- Melts through taut stretch film 450 mm wide, at about 150 °C. x from the machine's centre, y back, z up, mm.
- Cutting edge at y = 210, z = 230, under a guard with a 9 mm slot. The guard's underside comes down to about z = 227 there.
- Heat source: rod heater 6.5 across, 456 long, axis z = 220, with leads at both ends. It must be replaceable and free to grow.
- Stands on three ceramic spacers, tops at z = 217, at x = 0 and ±200, y = 224. The middle takes an M4 screw; the outer ones take 5 mm shoulders.
- A thermostat with M3 screws 24 apart and an M4 earth lug must sit against it from below, near the middle.
- Lead holes in the shelf below, along y = 224, must be sheltered from drips.
- Film residue is wiped off. 2,000 a year.

Heat has to spread evenly along the edge, and the section is constant, so this is an aluminium 6063 extrusion, sawn to 500 mm. That gives 25 mm beyond the film on each side.

A sleeve with a 6.9 mm bore holds the rod heater. A 4 mm slit below lets the leads out, and it makes the section open, so a simple solid die will do. One M3 set screw at mid-length, in a thickened strip of the section, holds the heater, which can then grow toward both ends.

The ridge above is 2 mm thick and bevelled on both sides to a 0.4 mm edge. PTFE keeps melted film from sticking.

A 2 mm foot reaches back to y = 233. It seats on the spacers, carries thermostat and earth lug, and roofs the lead holes. From the middle to each outer screw the bar grows 200 x 23e-6 x 130 = 0.6 mm. The outer holes are 6.6 mm, so the 5 mm shoulders leave 0.8 mm each way.

The model, in OpenSCAD:

```openscad
// Cutter bar. Extruded: a sleeve for the rod heater, slit below for its leads, a ridge bevelled on both sides, and a foot that roofs the wiring.

$fn = 96;
eps = 0.01;

CLEAR_M3 = 3.4;
CLEAR_M4 = 4.5;
CLEAR_M6 = 6.6;
SHELF_Z = 210;
STAT_PITCH = 24;
CUTTER_L = 500;
RIDGE_Y = 210;
RIDGE_Z = 230;
ROD_HEATER_D = 6.5;
ROD_HEATER_Z = 220;
ROD_HEATER_PLAY = 0.2;
SET_SCREW_PAD = 6.5;
SPACER_H = 7;
CUTTER_FOOT_T = 2;
// the middle of the foot's underside
CUTTER_FOOT_Y = 224;
CUTTER_FOOT_Z = SHELF_Z + SPACER_H;
// fixed in the middle, growing toward the ends
CUTTER_SCREW_X = [-200, 0, 200];
CUTTER_STAT_X = -45;
CUTTER_EARTH_X = 35;
CUTTER_STAT_SCREW_X = [for (s = [-1, 1]) CUTTER_STAT_X + s * STAT_PITCH / 2];
CUTTER_HOLES = [
    [CUTTER_SCREW_X[0], CLEAR_M6],
    [CUTTER_SCREW_X[1], CLEAR_M4],
    [CUTTER_SCREW_X[2], CLEAR_M6],
    [CUTTER_EARTH_X, CLEAR_M4],
    for (x = CUTTER_STAT_SCREW_X) [x, CLEAR_M3]
];

ridge = RIDGE_Z - ROD_HEATER_Z;

module foot() {
    translate([1, CUTTER_FOOT_Z - ROD_HEATER_Z])
        square([CUTTER_FOOT_Y + 9 - RIDGE_Y - 1, CUTTER_FOOT_T]);
}

// section across the bar, with the rod heater's axis at the origin
module profile() {
    difference() {
        union() {
            circle(r = 5);
            polygon([[-1, 0], [1, 0], [1, ridge - 2], [0.2, ridge], [-0.2, ridge], [-1, ridge - 2]]);
            translate([-SET_SCREW_PAD / 2, 0])
                square([SET_SCREW_PAD, 6], center = true);
            foot();
        }
        circle(r = ROD_HEATER_D / 2 + ROD_HEATER_PLAY);
        translate([0, -3])
            square([4, 6], center = true);
    }
}

module bar() {
    difference() {
        translate([0, RIDGE_Y, ROD_HEATER_Z])
            rotate([90, 0, 90])
                linear_extrude(CUTTER_L, center = true)
                    profile();
        for (hole = CUTTER_HOLES)
            translate([hole[0], CUTTER_FOOT_Y, CUTTER_FOOT_Z - eps])
                cylinder(d = hole[1], h = CUTTER_FOOT_T + 2 * eps);
        translate([0, RIDGE_Y, ROD_HEATER_Z])
            rotate([90, 0, 0])
                cylinder(r = 1.5, h = SET_SCREW_PAD + eps); // M3
    }
}

bar();
```
